Two identical pivots join a clamp's moving handle to its jaw and to its toggle link. With 30,000 clamps a year, that makes 60,000.

- At each pivot the handle has two ears of 2 mm hardened sheet, 6.3 mm apart inside and 10.3 mm outside. At the jaw pivot the ears end 8 mm from the hole's centre.
- A hardened plate, 6 mm thick, turns between the ears.
- All holes are 6 mm in diameter, and are not ground after hardening.
- The plate pushes square to the pivot's axis with up to 3.1 kN.
- The pivot must stay in place for good, and must leave the plate free to turn through about 50° without pinching the ears.
- It works oiled, among grinding dust and damp.

A permanent pivot that must not squeeze the ears calls for a light setting force. A semi-tubular rivet gives that, because only its thin tail is rolled over. The 4.2 mm bore leaves a tail wall of about 0.8 mm.

The shank is 5.85 mm, so it keeps 0.15 mm of play in the 6 mm holes. In double shear it carries 3,100 / (2 × 26.9) = 58 MPa. Once set, the bore ends about 1 mm inside the ear's outer face. The shear plane lies 2 mm in, so the rivet is solid there.

The domed head and the rolled ring are both 9 mm across, which stays well within the ears. The material is 23MnB4, cold-headed, nickel plated and left soft, since a hardened tail would crack when rolled. The price is that the rivet wears before the plates do.

The part in CadQuery (millimetres):

```python
"""Pivot rivet."""

import cadquery as cq

MOVING_SHEET = 2
PLATE = 6
SLOT = PLATE + 0.3  # the room between the ears: the plate and 0.3 of play
EAR = SLOT / 2 + MOVING_SHEET
RIVET_HOLE = 6
RIVET_PLAY = 0.15
BORE_DEPTH = 0.3  # the bore's straight part within the ear; its cone ends short of the shear plane, so that the rivet is solid there
PIVOT_RIVET = dict(hole=RIVET_HOLE, grip=2 * EAR, head=9, bore=4.2)


def tubular_rivet(hole, grip, head, bore):
    """Semi-tubular, as set: a domed head at -z, the tail rolled to a ring at +z."""
    r, top, ring = (hole - RIVET_PLAY) / 2, grip / 2, (head - bore) / 4
    dome = head * 5 / 8  # radius of a dome that is head / 4 high
    return (
        cq.Workplane("XZ")
        .moveTo(head / 2, -top)
        .lineTo(r, -top)
        .lineTo(r, top)
        .lineTo(head / 2, top)
        .threePointArc((bore / 2 + ring, top + 0.9 * ring), (bore / 2, top))
        .lineTo(bore / 2, top - BORE_DEPTH)
        .lineTo(0, top - BORE_DEPTH - bore / 6)
        .lineTo(0, -top - head / 4)
        .radiusArc((head / 2, -top), -dome)
        .close()
        .revolve(360, (0, 0, 0), (0, 1, 0))
    )


result = tubular_rivet(**PIVOT_RIVET)
```
